This rod joins the piston of a small air cylinder to its tool yoke. Measure from the piston's front face, toward the yoke as positive.

- Piston: a 15 mm stack with a 6.5 mm H7 hole, made in two pieces that meet at -7.1 mm and must be centred. An M6 nut, 5.2 mm high, clamps it. There is free room to -21.3 mm.
- Bearing: 10.00 mm bore. The rod seal's free lip is 9.5 mm and slides over the yoke end at assembly.
- Housing front face at 53 mm, yoke underside at 57.5 mm, retracted.
- Yoke: its pocket is 8.2 x 9.6 mm with its floor at 58.5 mm. An M5 screw reaches 7.7 mm into the rod.
- A thin spanner must hold the rod between housing and yoke.
- Loads: 314 N push, 236 N pull, and 0.86 N m of bending at the bearing.
- Damp, dusty air; 2,000 a year.

Damp air and a running seal call for stainless steel, and 303 turns and taps well. The running face is ground to 9.96 mm. Bending of 0.86 N m gives 860 / 97 = 9 MPa at the bearing.

The push passes through the shoulder and the pull through the M6 thread, at 236 / 20 = 12 MPa, besides about 125 MPa from the nut's preload of 2.5 kN. The spigot is plain, 6.46 mm in diameter, for 12 mm, far enough to centre both piston pieces. It ends at 21 mm, within the free room and just through the nut.

At the other end, flats 8 mm apart and 4.5 mm long serve both the yoke's pocket and the spanner. Their edges could cut the seal, so this end is turned down to 9.4 mm and passes inside the 9.5 mm lip. A 30° cone behind it then opens the lip. The M5 thread is 10 mm deep and keeps 1.5 mm of wall behind each flat.

CAD program (CadQuery, mm):

```python
"""Piston rod."""

import math
import cadquery as cq

STROKE = 40
M3, M4, M5, M6 = 3, 4, 5, 6
PITCH = {M3: 0.5, M4: 0.7, M5: 0.8, M6: 1}
DRILL_ANGLE = 140
EDGE = 0.2  # broken edges and the mouths of threads
LEAD = 0.3  # lead-in of bores and spigots
SEAL_ANGLE = 30  # lead-in where a seal passes
SEAL_SLOPE = math.tan(math.radians(SEAL_ANGLE))
RUNNING_PLAY = 0.04  # the rod in the head, and its spigot in the piston
END_PLAY = 0.1  # magnet and wear ring lie free of the nut's force
DEAD_L = 38  # the two covers and the piston
BODY_L = DEAD_L + STROKE
COVER_DEPTH = 2.8  # the cover's face under the ring
FLANGE_H = 4.2
BUFFER_H = 3
PISTON_HOLE = 6.5  # H7
PISTON_LAND = 1.4  # takes the buffer's blow
HEEL_LAND = 0.8  # behind the seal
PISTON_GROOVE_W = 2.8
HALF_H = PISTON_LAND + PISTON_GROOVE_W + HEEL_LAND
WEAR_RING_H = 2.8
MAGNET_H = 2
REAR_HALF_H = HALF_H + WEAR_RING_H + END_PLAY
FRONT_HALF_H = HALF_H + MAGNET_H + END_PLAY
PISTON_H = REAR_HALF_H + FRONT_HALF_H
YOKE_GAP = 4.5
PILOT_DEPTH = 1  # pockets that locate the three rods
ROD = 10
ROD_D = ROD - RUNNING_PLAY
ROD_FLATS, ROD_FLATS_L = 8, 4.5
ROD_END_D = 9.4  # the flats' edges pass inside the seal's free lip, and a cone behind them opens it
ROD_CONE = (ROD_D - ROD_END_D) / 2 / SEAL_SLOPE
ROD_THREAD, ROD_DRILLED = 10, 12.5  # M5
SPIGOT_D = PISTON_HOLE - RUNNING_PLAY
SPIGOT_PLAIN = 12.5  # centres both piston halves
SPIGOT_L = 21
SPIGOT_CHAMFER = 0.7
SPIGOT_CONE = (SPIGOT_D - M6) / 2 / SEAL_SLOPE
CAP_Z = COVER_DEPTH
REAR_BUFFER_Z = CAP_Z + FLANGE_H
PISTON_Z = REAR_BUFFER_Z + BUFFER_H
ROD_Z = PISTON_Z + PISTON_H
YOKE_Z = BODY_L + YOKE_GAP
ROD_L = YOKE_Z + PILOT_DEPTH - ROD_Z


def turned(*corners):
    """A solid turned about z, its half section through corners given as (diameter, z)."""
    return (
        cq.Workplane("XZ")
        .polyline([(d / 2, z) for d, z in corners])
        .close()
        .revolve(360, (0, 0, 0), (0, 1, 0))
    )


def tapped_hole(thread, tapped, drilled, angle=DRILL_ANGLE):
    """The room of a blind tapped hole, from z = 0 downward, with its countersink and drill point."""
    core = thread - PITCH[thread]
    point = core / 2 / math.tan(math.radians(angle / 2))
    return turned((0, 0), (thread + 2 * EDGE, 0), (thread, -EDGE), (thread, -tapped), (core, -tapped),
                  (core, -drilled), (0, -drilled - point))


rod = turned(
    (0, -SPIGOT_L),
    (M6 - 2 * SPIGOT_CHAMFER, -SPIGOT_L),
    (M6, SPIGOT_CHAMFER - SPIGOT_L),
    (M6, -SPIGOT_PLAIN),
    (SPIGOT_D, SPIGOT_CONE - SPIGOT_PLAIN),
    (SPIGOT_D, 0),
    (ROD_D - 2 * EDGE, 0),
    (ROD_D, EDGE),
    (ROD_D, ROD_L - ROD_FLATS_L - ROD_CONE),
    (ROD_END_D, ROD_L - ROD_FLATS_L),
    (ROD_END_D, ROD_L - LEAD),
    (ROD_END_D - 2 * LEAD, ROD_L),
    (0, ROD_L),
)

flats = (
    cq.Workplane("XY", origin=(0, 0, ROD_L))
    .pushPoints([(0, -(ROD_FLATS + ROD) / 2), (0, (ROD_FLATS + ROD) / 2)])
    .rect(ROD, ROD)
    .extrude(-ROD_FLATS_L)
)

result = rod.cut(flats).cut(tapped_hole(M5, ROD_THREAD, ROD_DRILLED).translate((0, 0, ROD_L)))
```
